This double gear drives the output of a digital micro servo and sees 91 mN m at stall, at 194 rpm in normal motion, on a fixed 1.2 mm steel pin supported at both ends. With z = 0 at its underside, which rests on a faster gear on the same pin, a 15-tooth pinion (module 0.2, 25 degrees, shift +0.35) drives it from 6.15 mm away up to z = 1.7 and needs a 46:15 step; it turns the output wheel of 31 teeth (module 0.3, 25 degrees, shift -0.25), 9.75 mm across, on that same axis 6.15 mm away, at z = 1.8 to 5.3. A fixed boss round the pin's upper end begins at z = 5.5. Its play reaches the arm almost directly, the air may be damp, and 100,000 are made yearly.

At 91 mN m the pinion's teeth carry 91 / 1.5 = 61 N, so this gear needs glass-filled nylon and a long face. The pinion runs from z = 1.6 to 5.4 and covers the output wheel's full 3.5 mm. I estimate about 90 MPa at its roots, against some 110 for the damp material; that margin is thin and needs a test.

The centre distance leaves ten teeth for the pinion. They keep 0.62 mm of rim round the bore, enough to fill round the core pin. The 46-tooth wheel is 1.6 thick and stays 0.2 below the output wheel that overlaps it. Its upper face has a dish 0.15 deep.

The bore is 1.22, only 0.02 over the pin, as play here shows at the arm. One mould half forms teeth and bore together, and three gate wells, 0.3 deep, keep the underside free of stubs.

The model, in CadQuery:

```python
"""Fourth gear."""

import math
import cadquery as cq

LEAD_IN, EDGE_BREAK = 0.3, 0.1
HEAVY_FORM = (25, 0.15, 0.15, 0.1)
TIP_LAND = 0.25  # of the module: teeth that would be more pointed are topped
MESH_4 = (0.2, 15, 46, 0.35, -0.1, HEAVY_FORM)
MESH_5 = (0.3, 10, 31, 0.25, -0.25, HEAVY_FORM)


def tip_radius(module, teeth, shift):
    return module * (teeth / 2 + 1 + shift)


TOP_FLOAT = 0.1
WHEEL_GAP = 0.2
RUNNING_PLAY = 0.02
THRUST_H = 0.2
FACE_2 = 0.9
FACE_3 = 0.9
FACE_4 = 1.6
FACE_5 = 3.5
SECOND_Z = THRUST_H
THIRD_Z = SECOND_Z + FACE_2 + WHEEL_GAP
FOURTH_Z = THIRD_Z + FACE_3 + WHEEL_GAP
OUTPUT_Z = FOURTH_Z + FACE_4 + WHEEL_GAP
FOURTH_TOP = OUTPUT_Z + FACE_5 + TOP_FLOAT
DISH_D, DISH_HUB_D, DISH_DEPTH = 8.2, 3.9, 0.15  # shallow dish in the fourth wheel
GATES, WELL_D, WELL_DEPTH = 3, 1, 0.3  # each pin gate breaks off in a well, below the gear's face
WHEEL_GATE_R = 2.6
MIDDLE_PIN_D = 1.2


def polar(radius, degrees):
    return radius * math.cos(math.radians(degrees)), radius * math.sin(math.radians(degrees))


def level(z):
    return cq.Workplane("XY", origin=(0, 0, z))


def teeth(module, count, shift, pressure_angle, clearance, thinning=0):
    """An involute spur gear's outline with round roots, one tooth on +x."""
    alpha = math.radians(pressure_angle)
    pitch_r = module * count / 2
    base_r, tip_r = pitch_r * math.cos(alpha), tip_radius(module, count, shift)
    root_r = tip_r - (2 + clearance) * module
    foot_r = max(base_r, root_r + 0.3 * module)
    thickness = module * (math.pi / 2 + 2 * shift * math.tan(alpha) - thinning)

    def half_angle(radius):
        roll = math.acos(min(base_r / radius, 1))
        return math.degrees(thickness / (2 * pitch_r) + math.tan(alpha) - alpha - math.tan(roll) + roll)

    while 2 * tip_r * math.radians(half_angle(tip_r)) < TIP_LAND * module:
        tip_r -= 0.01 * module
    flank = [(r, half_angle(r)) for r in (foot_r, (foot_r + tip_r) / 2, tip_r)]
    step = 360 / count
    outline = cq.Workplane("XY").moveTo(*polar(foot_r, -flank[0][1]))
    for k in range(count):
        rising = [polar(r, k * step - a) for r, a in flank]
        falling = [polar(r, k * step + a) for r, a in reversed(flank)]
        outline = (
            outline.threePointArc(rising[1], rising[2])
            .threePointArc(polar(tip_r, k * step), falling[0])
            .threePointArc(falling[1], falling[2])
            .threePointArc(polar(root_r, (k + 0.5) * step), polar(foot_r, (k + 1) * step - flank[0][1]))
        )
    return outline.close()


def pinion_of(mesh):
    module, count, _, shift, _, (pressure_angle, _, clearance, backlash) = mesh
    return teeth(module, count, shift, pressure_angle, clearance, backlash)


def wheel_of(mesh):
    module, _, count, _, shift, (pressure_angle, clearance, _, _) = mesh
    return teeth(module, count, shift, pressure_angle, clearance)


def gate_wells(ring_r, z, diameter=WELL_D):
    """Wells for the pin gates, in the face at z."""
    return level(z).polarArray(ring_r, 0, 360, GATES).circle(diameter / 2).extrude(WELL_DEPTH, both=True)


def compound_gear(lower, step, upper, height, bore, wells):
    """Two gears in one moulding: the lower one up to the step, the upper one from there, on a running bore."""
    bore_r = bore / 2
    running_bore = (
        cq.Workplane("XZ")
        .polyline([(0, 0), (bore_r + EDGE_BREAK, 0), (bore_r, LEAD_IN), (bore_r, height), (0, height)])
        .close()
        .revolve(360, (0, 0), (0, 1))
    )
    return (
        lower.extrude(step)
        .union(upper.extrude(height - step).translate((0, 0, step)))
        .cut(running_bore)
        .cut(wells)
    )


gear = compound_gear(wheel_of(MESH_4), FACE_4, pinion_of(MESH_5), FOURTH_TOP - FOURTH_Z, MIDDLE_PIN_D + RUNNING_PLAY, gate_wells(WHEEL_GATE_R, 0))
dish = level(FACE_4).circle(DISH_D / 2).circle(DISH_HUB_D / 2).extrude(-DISH_DEPTH)

result = gear.cut(dish)
```
